- Lid for the filling mouth of a drone's granule hopper; it keeps rain and rotor wash out.
- Datum: the mouth's rim, heights upward.
- Mouth: 262 x 170 mm outside, corners of 32 mm radius, upright sides. It is a soft plastic moulding whose size varies by 1%.
- A catch on each long side, 50 mm wide, stands out 5 mm. Its top is 17.5 mm below the rim; the lid must end above it.
- Two separate spring latches, 34 mm wide, are bonded to the lid over the catches. Each needs a plain outer face from 12 mm below the rim to 1 mm above.
- Taken off and put on with gloves, at every refill.
- Sun, fertiliser, rinsing.
- Quantity: 400 a year.

Years of sun and fertiliser point to ASA. The shape is a shallow tray that leaves a simple two-part mould, with 2.5 mm walls and 1.2° of draft.

The skirt hangs 16 mm below the rim, so rain runs off outside the mouth and the catches stay free. A 2.5 mm bead round its lower edge stiffens it and gives gloved fingers a grip.

The mouth's width can vary by 1.7 mm. A skirt that fitted it closely would jam on a large one, so the skirt stands about 2 mm clear all round. Four thin ribs on the long sides do the locating. They rest on the rim and have 1 mm of play on each side, a little more than the 0.85 mm they must absorb.

The top is sunk by 3 mm inside a raised border, which keeps a flat panel of this size from warping or drumming. The inner corners are rounded by half the wall, and the one between skirt and top by 2 mm.

The model, in CadQuery:

```python
"""Hopper lid, in the drone's coordinates: Z is up, the mouth's rim lies at z = 754, and the mouth's middle at x = 0, y = -24."""

from math import radians, tan
import cadquery as cq

WALL, DRAFT = 2.5, 1.2
COVE = WALL / 2
MOUTH = (262, 170)
MOUTH_R = 32
MOUTH_Y = -24
MOUTH_Z = 754
LID_LOW = 738
LID_TOP = 760
LID_GAP = 1.5
LID_BEAD = 2.5
BOTH = (1, -1)


def mouth_plan(grow):
    return (
        cq.Sketch()
        .rect(MOUTH[0] + 2 * grow, MOUTH[1] + 2 * grow)
        .vertices()
        .fillet(MOUTH_R + grow)
    )


def drafted(grow, low, high, datum, lean=DRAFT):
    """A body over the mouth's rounded outline that leans in as it rises; it has the outline's size, plus grow, at the height datum."""
    levels = [
        mouth_plan(grow - (z - datum) * tan(radians(lean))).moved(cq.Location((0, 0, z)))
        for z in (low, high)
    ]
    return cq.Workplane("XY", origin=(0, MOUTH_Y, 0)).placeSketch(*levels).loft(ruled=True)


LID_OUT = LID_GAP + WALL + 0.8
LID_SINK, LID_PLAY = 3, 1  # the play takes up 1% of the moulded mouth


def lid_body(by):
    top = LID_TOP - by
    sink = drafted(-9 + by * 0.4, top - LID_SINK, top + 1, top, -45)
    body = drafted(LID_OUT - by, LID_LOW - by, top, LID_LOW).edges(">Z").fillet(4.5 - by).cut(sink)
    body = (
        body.faces(">Z")
        .wires(cq.selectors.LengthNthSelector(0))
        .edges()
        .fillet(COVE + WALL - by)
    )
    return body.faces("|Z").faces(">Z[-2]").edges().fillet(COVE + by)


def lid_ribs():
    """Four ribs that rest on the hopper's rim and centre the lid on it."""
    edge, skirt, top = MOUTH[1] / 2, MOUTH[1] / 2 + LID_GAP + 1.5, LID_TOP - 1.5
    side = [
        (edge - 5, MOUTH_Z),
        (edge + LID_PLAY, MOUTH_Z),
        (edge + LID_PLAY + 0.15, MOUTH_Z - 8),
        (skirt, LID_LOW + 2),
        (skirt, top),
        (edge - 5.2, top),
    ]
    wedge = (
        cq.Workplane("XZ")
        .polyline([(0.6, LID_LOW), (0.85, LID_TOP), (-0.85, LID_TOP), (-0.6, LID_LOW)])
        .close()
        .extrude(200, both=True)
    )
    return [
        cq.Workplane("YZ")
        .polyline([(MOUTH_Y + s * y, z) for y, z in side])
        .close()
        .extrude(1, both=True)
        .intersect(wedge)
        .translate((x, 0, 0))
        for x in (-70, 70)
        for s in BOTH
    ]


bead = drafted(LID_OUT + LID_BEAD, LID_LOW, LID_LOW + WALL, LID_LOW)
lid = lid_body(0).union(bead)
lid = (
    lid.faces("|Z")
    .faces("<Z[-2]")
    .wires(cq.selectors.LengthNthSelector(0))
    .edges()
    .fillet(COVE)
)
lid = lid.cut(lid_body(WALL))
for rib in lid_ribs():
    lid = lid.union(rib)

result = lid
```
